This part carries a robot's power electronics, about 1.5 kg, on four rubber mounts that stand 15 mm above a metal floor at 456 x 120 mm and take M4 screws; 100 are needed a year. From the centre of that pattern, units fixed with M4 screws from above sit at (±178, ±62), (98, ±56), (-100, -62), (-100, -10), (-100, 7) and (-100, 63) mm, and a circuit board with M3 holes at 110 x 100 mm about (-8, 0) must stand 8 mm clear. The dry space is 540 x 170 mm, nobody can reach underneath once it is in place, and jolts may reach 3 g.

Everything is screwed from above, so the threads must belong to the tray. I use 2 mm 5052 sheet with pressed-in M4 nuts in ten 5.4 mm holes and four pressed-in standoffs for the board. Aluminium also spreads the units' heat.

The sheet is 480 mm long and spans 456 mm between mounts. Both long edges are bent down, to 13 mm overall height. That makes it about 20 times as stiff as the flat strip (2,190 against 108 mm⁴). With the tray's own 0.5 kg, the load at 3 g is about 60 N. Spread along the span it gives 60 x 456 / 8 = 3,420 N mm, or 18 MPa at the flanges' edges.

The flanges end 4 mm above the floor, which leaves room for the rubber to give. At 162 mm wide, the tray keeps its edges 18 mm from the outermost screws. Two bends on the brake and one laser cut make it, and it stays uncoated because it lives in the dry.

The part in OpenSCAD (millimetres):

```openscad
// Electronics tray.

$fn = 96;

CLEAR_M4 = 4.5;
CLINCH_M4 = 5.4;  // hole
STANDOFF_HOLE_M3 = 4.2;
SHEET = 2;
BEND_R = 2;
TRAY = [480, 160];
TRAY_MOUNTS = [456, 120];
EAR = 12;
DRIVER = [76, 112, 34];
CONVERTER = [64, 100, 30];
CONTACTOR = [54, 40, 50];
FUSE_BOX = [44, 44, 28];
TRAY_UNITS = [  // name, size, x, y, turn
    ["Servo driver", DRIVER, 178, 0, 0],
    ["Servo driver", DRIVER, -178, 0, 0],
    ["Converter", CONVERTER, 98, 0, 0],
    ["Contactor", CONTACTOR, -100, -36, 0],
    ["Fuse box", FUSE_BOX, -100, 35, 0]
];
CONTROLLER_HOLES = [110, 100];
CONTROLLER_X = -8;
eps = 0.01;

// A w x h rectangle hanging from y = 0, with its top corners rounded.
module rounded_top(w, h, r) {
    hull() {
        for (s = [1, -1])
            translate([s * (w / 2 - r), -r]) circle(r);
        translate([-w / 2, -h]) square([w, h - r]);
    }
}

// The section of the bent sheet: w over the flanges, h high.
module bent(w, h, t = SHEET, r = BEND_R) {
    difference() {
        rounded_top(w, h, r + t);
        translate([0, -t]) rounded_top(w - 2 * t, h - t + eps, r);
    }
}

module grid(size, x = 0, y = 0) {
    for (i = [1, -1], j = [1, -1])
        translate([x + i * size[0] / 2, y + j * size[1] / 2]) children();
}

// A hole through the sheet, from its top at z = 0.
module drill(d) {
    translate([0, 0, -SHEET - eps]) cylinder(d = d, h = SHEET + 2 * eps);
}

// Where the two screws of an electric unit stand.
module ears(size) {
    for (s = [1, -1])
        translate([0, s * (size[1] + EAR) / 2]) children();
}

module unit_screws(units) {
    for (u = units)
        translate([u[2], u[3]]) rotate(u[4]) ears(u[1]) children();
}

difference() {
    rotate([90, 0, 90])
        linear_extrude(TRAY[0], center = true)
            bent(TRAY[1] + SHEET, SHEET + 11);
    grid(TRAY_MOUNTS) drill(CLEAR_M4);
    unit_screws(TRAY_UNITS) drill(CLINCH_M4);
    grid(CONTROLLER_HOLES, CONTROLLER_X) drill(STANDOFF_HOLE_M3);
}
```
